A small solar toy needs the first gear of its reduction, on the motor's shaft. Distances are from the front face of the motor can.

1. The shaft is plain steel, 0.8 mm across, and ends at 5.0. A nose 2.2 across stands out to 0.3.
2. It drives a 40-tooth wheel of module 0.4, pressure angle 20 degrees and profile shift -0.3, at 9.6 mm centres. The wheel's teeth lie between 1.1 and 2.3.
3. A fixed rib crosses the axis at 5.6.
4. Up to 12,500 rpm; 0.075 mN·m at stall, without slipping on the shaft.
5. Runs dry, indoors and in the sun.
6. A child fits it by hand, and must get its depth right without measuring.
7. 200,000 a year.

Centres of 9.6 at module 0.4 make 48 teeth in all, so this gear has 8. So few teeth are undercut; a shift of +0.3 reduces that, and against the wheel's -0.3 it keeps the centres standard. The root circle is then 2.44 mm across.

It is moulded in acetal, which runs dry. The wheel needs only 1.2 mm of face, but I make the pinion 4.5 long for grip on a thin, smooth shaft. The bore is a hexagon 0.74 across flats. Only its flats are squeezed by the 0.8 shaft, which strains the thin body less than a tight round hole would. A countersink at one end guides the shaft in.

The pinion stands on a table while the motor is pushed down into it, until the shaft is flush with the far end. That puts the gear between 0.5 and 5.0 from the can, clear of nose and rib.

CAD program (build123d, mm):

```python
"""Motor pinion. It stands on the table while the motor is pushed in, which leaves the shaft flush with its end.
Z runs away from the motor and starts at the countersunk end, which comes to lie 0.5 from the can."""

import math
from build123d import *

ON = None  # in an outline: (x, y) is a sharp corner, (x, y, r) a rounded one, (x, y, ON) a point on a curve
DRAFT = 1  # degrees
FINE_DRAFT = 0.6  # on pegs, bosses and ribs
CRUSH = 0.06  # by which the flats of a six-sided socket grip a round pin
MODULE = 0.4
MOTOR_TEETH = 8
SHIFT = 0.3  # plus on pinions, minus on wheels
BACKLASH = 0.04  # off each tooth
LONG_PINION_FACE = 4.5
MOTOR_SHAFT = 0.8


def polar(length, angle, origin=(0, 0)):
    return (origin[0] + length * math.cos(math.radians(angle)), origin[1] + length * math.sin(math.radians(angle)))


def lean(height, draft=DRAFT):
    return abs(height) * math.tan(math.radians(draft))


def outline(points, z=0, inset=0):
    """The face at height z that lies inset inside these points."""
    flat = [Vector(p[0], p[1], z) for p in points]
    count = len(flat)
    hand = math.copysign(1, sum(flat[k - 1].cross(flat[k]).Z for k in range(count)))
    inward = [Vector(0, 0, hand).cross((flat[k] - flat[k - 1]).normalized()) for k in range(count)]
    flat = [p + (a + b) * (inset / (1 + a.dot(b))) for p, a, b in zip(flat, inward, inward[1:] + inward[:1])]
    corners = [k for k, p in enumerate(points) if len(p) == 2 or p[2] is not ON]
    runs = [[flat[k % count] for k in range(a, b + 1 + count * (b <= a))] for a, b in zip(corners, corners[1:] + corners[:1])]
    sides = [Edge.make_line(*run) if len(run) == 2 else Edge.make_spline(run) for run in runs]
    cuts = []
    for k, before, after in zip(corners, sides[-1:] + sides[:-1], sides):
        bend = math.atan2((before % 1).cross(after % 0).Z, (before % 1).dot(after % 0))
        radius = max(points[k][2] - inset * math.copysign(1, bend * hand), 0.15) if len(points[k]) > 2 else 0
        cuts.append(min(radius * math.tan(abs(bend) / 2), 0.49 * before.length, 0.49 * after.length))
    sides = [s.trim(a / s.length, 1 - b / s.length) if a or b else s for s, a, b in zip(sides, cuts, cuts[1:] + cuts[:1])]
    edges = []
    for cut, before, after in zip(cuts, sides[-1:] + sides[:-1], sides):
        if cut and before.geom_type == after.geom_type == GeomType.LINE:
            edges.append(Edge.make_tangent_arc(before @ 1, before % 1, after @ 0))
        elif cut:
            edges.append(Edge.make_spline([before @ 1, after @ 0], [before % 1, after % 0]))
        edges.append(after)
    return Face(Wire(edges))


def skinned(faces, ruled=True):
    return Solid.make_loft([face.outer_wire() for face in faces], ruled)


def prism(points, z0, z1, inset=0, draft=DRAFT, bevel=0):
    """An outline drawn from z0 to z1; it narrows by the draft and may end in a bevel."""
    levels = [(z0, inset), (z1 - math.copysign(bevel, z1 - z0), inset + lean(abs(z1 - z0) - bevel, draft))]
    if bevel:
        levels.append((z1, levels[1][1] + bevel))
    return skinned([outline(points, *level) for level in levels])


def socket(at, d, mouth, floor, lead=0.3, land=None):
    """The room of a hole with a lead-in at its mouth. With land, only so much over its floor is straight; the rest opens with draft."""
    way, depth = math.copysign(1, floor - mouth), abs(floor - mouth) - lead
    drafted = land is not None and depth > land
    wide = d / 2 + (lean(depth - land, FINE_DRAFT) if drafted else 0)
    seat = [(d / 2, floor - way * land)] if drafted and land else []
    section = [(0, mouth - way * 0.1), (wide + lead + 0.1, mouth - way * 0.1), (wide, mouth + way * lead), *seat, (d / 2, floor), (0, floor)]
    return Pos(at[0], at[1]) * Solid.revolve(Plane.XZ * outline(section), 360, Axis.Z)


def crush_socket(at, d, mouth, floor):
    """A six-sided hole for a round pin: only its flats yield, so the boss doesn't split."""
    return prism(turned(hexagon(d - CRUSH), 0, at), mouth, floor, draft=0) + socket(at, d - 0.4, mouth, floor, 0.45)


def turned(points, angle, at=(0, 0)):
    return [(*polar(p[1], angle + 90, polar(p[0], angle, at)), *p[2:]) for p in points]


def hexagon(across_flats):
    return [polar(across_flats / math.sqrt(3), 60 * k) for k in range(6)]


def teeth(module, count, shift, z=0):
    """An involute gear of 20 degrees with a tooth on +X."""
    pitch, pressure = module * count / 2, math.radians(20)
    base, tip, root = pitch * math.cos(pressure), pitch + module * (1 + shift), pitch - module * (1.25 - shift)
    half = (module * (math.pi / 2 + 2 * shift * math.tan(pressure)) - BACKLASH) / (2 * pitch) + math.tan(pressure) - pressure

    def flank(radius, side, tooth):
        roll = math.acos(min(base / radius, 1))
        return Vector(*polar(radius, 360 * tooth / count + side * math.degrees(half - math.tan(roll) + roll)), z)

    low, edges = max(root, base), []
    for k in range(count):
        rise, fall = ([flank(r, side, k) for r in (low, (low + tip) / 2, tip)] for side in (-1, 1))
        edges += [Edge.make_three_point_arc(*rise), Edge.make_line(rise[2], fall[2]), Edge.make_three_point_arc(*fall[::-1])]
        gap = [fall[0], *([flank(root, 1, k), flank(root, -1, k + 1)] if root < base else []), flank(low, -1, k + 1)]
        edges += [Edge.make_line(a, b) for a, b in zip(gap, gap[1:])]
    return Face(Wire(edges))


with BuildPart() as pinion:
    extrude(teeth(MODULE, MOTOR_TEETH, SHIFT), amount=LONG_PINION_FACE)
    add(crush_socket((0, 0), MOTOR_SHAFT, 0, LONG_PINION_FACE), mode=Mode.SUBTRACT)

result = pinion.part
```
